Fitters set the tilt of a camera cradle and two lights by eye, against a scale beside each shaft. We need the pointer that turns with the shaft: three a station, 450 a year.

It sits on the shaft's flat end, which is Ø25 with a 0.5 mm chamfer and has two M3 threads, 12 mm apart and 6 mm deep. They lie in line with the direction to be shown. The scale is engraved in a block face 1 mm behind the shaft's end. Its ticks are 1 mm wide and 5° apart, and run from 29 to 35 mm from the shaft's axis.

The pointer swings 30° to either side of straight down. The profile under the block reaches out beneath it, with its top face 36 mm below the axis. The cradle's pointer and the lights' should differ in colour. It carries no load beyond a sleeve brushing past.

Nothing loads this part, so its shape follows from reading the scale. It is flat, and I laser-cut it from 2 mm 5052-H32 sheet, deburr it and anodise it, brown for the cradle and red for the lights. One outline so serves all three shafts.

A Ø24 disc covers the shaft's flat end, and two straight sides run from it to the tip. The tip ends about 31 mm from the axis. There it overlaps the ticks by 2 mm and leaves their outer ends in sight, and it passes the profile below with nearly 5 mm to spare. At that radius 5° is 31 x 0.087 = 2.7 mm, which is easy to tell apart.

The tip is rounded to 0.5 mm, so it is about as wide as a tick and won't catch a sleeve.

Two Ø3.4 holes, 12 mm apart on the pointer's centreline, take M3 screws. On one alone it could turn and show a false angle.

The model, in OpenSCAD:

```openscad
// Pointer.

$fn = 96;

POINTER_L = 32;
POINTER_D = 24;
POINTER_T = 2;
POINTER_HOLES = 12;
POINTER_TIP_R = 0.5;
CLEAR_3 = 3.4;
eps = 0.01;

module pair(apart, x = 0, y = 0, z = 0) {
    for (side = [-1, 1])
        translate([x + side * apart / 2, y, z])
            children();
}

// A disc with tangents that meet at POINTER_L, the tip rounded
module outline() {
    r = POINTER_D / 2;
    hull() {
        circle(r);
        translate([POINTER_L - POINTER_TIP_R * POINTER_L / r, 0])
            circle(POINTER_TIP_R);
    }
}

difference() {
    linear_extrude(POINTER_T)
        outline();
    pair(POINTER_HOLES, z = -eps)
        cylinder(h = POINTER_T + 2 * eps, d = CLEAR_3);
}
```
